This gear sits on a servo motor's shaft and turns the first axis of a robot through a larger gear.

All distances run from the motor's flange face along the shaft. The shaft is 14 mm in diameter, has its shoulder, 17 mm across, at 5 mm and ends at 40 mm, with an M5 thread in its end for a screw with an 18 mm washer. Its 5 x 5 mm key lies from 7.5 to 27.5 mm. The mating gear has 81 teeth of module 1, 20° pressure angle, and is hardened. It lies from 34 to 46 mm, with its axis 54 mm from the motor's. Its teeth are cut 0.07 mm thin.

Torque is 2.4 N m rated and 5.7 N m at peak, in both directions, at up to 3,200 rpm in grease. Play matters, as it shows at the end of a 940 mm arm. The casting leaves a round space of 34 mm. Yearly need: 1,000.

Centres of 54 mm with an 81-tooth gear of module 1 leave 2 × 54 − 81 = 27 teeth. The peak tooth force is 5.7/0.0135 = 420 N, or about 100 MPa at the root over 12 mm of width. Strength is easy; wear decides. So the steel is 16MnCr5, case-hardened to match the gear.

The teeth are 14 wide and run from 33 to 47 mm, which covers the gear with 1 mm to spare on each side. The rest is a plain hub that reaches back to the shaft's shoulder, so the end screw can clamp the pinion against it. The hub is 24 across, just under the root diameter of 24.5, and the hob runs out over it freely.

The keyway is broached right through. It leaves 2.6 mm of steel under the tooth roots. The bore is ground after hardening, to run true. The teeth are cut 0.07 mm thin, because they grow in the quench and must not bind.

The model, in FreeCAD:

```python
"""Pinion. z = 0 is the hub's end on the shaft's shoulder, 5 mm from the motor's flange face; z runs toward the shaft's end."""

import math

import FreeCAD as App
import Part
from FreeCAD import Vector

SHAFT_D = 14  # a bore, H7, with a lead-in
LEAD = 0.5  # lead-in chamfer
KEY_W = 5
KEY_TOP = 9.3
MODULE = 1
PINION_TEETH = 27
BACKLASH = 0.07
PINION_W, PINION_L, PINION_HUB = 14, 42, 24


def gear_outline(teeth):
    """Involute teeth of 20 degrees, one centred on +x."""
    pitch, base = MODULE * teeth / 2, MODULE * teeth / 2 * math.cos(math.radians(20))
    tip, root = pitch + MODULE, pitch - 1.25 * MODULE

    def unrolled(r):
        a = math.acos(min(base / r, 1))
        return math.tan(a) - a

    def half(r):
        return (math.pi * MODULE / 2 - BACKLASH) / (2 * pitch) + unrolled(pitch) - unrolled(r)

    def spot(r, a):
        return Vector(r * math.cos(a), r * math.sin(a), 0)

    edges, step, middle = [], 2 * math.pi / teeth, pitch - 0.1 * MODULE
    for k in range(teeth):
        a = k * step
        edges += [
            Part.Arc(*(spot(r, a - half(r)) for r in (root, middle, tip))).toShape(),
            Part.LineSegment(spot(tip, a - half(tip)), spot(tip, a + half(tip))).toShape(),
            Part.Arc(*(spot(r, a + half(r)) for r in (tip, middle, root))).toShape(),
            Part.LineSegment(spot(root, a + half(root)), spot(root, a + step - half(root))).toShape(),
        ]
    return Part.Face(Part.Wire(edges))


hub = Part.makeCylinder(PINION_HUB / 2, PINION_L - PINION_W)
gear = gear_outline(PINION_TEETH).extrude(Vector(0, 0, PINION_W))
gear.translate(Vector(0, 0, PINION_L - PINION_W))
pinion = hub.fuse(gear).removeSplitter()

bore = Part.makeCylinder(SHAFT_D / 2, PINION_L)
lead_in = Part.makeCone(SHAFT_D / 2 + LEAD, SHAFT_D / 2, LEAD)
keyway = Part.makeBox(KEY_TOP, KEY_W, PINION_L, Vector(0, -KEY_W / 2, 0))
pinion = pinion.cut(bore).cut(lead_in).cut(keyway)

result = pinion.removeSplitter()
Part.show(result)
```
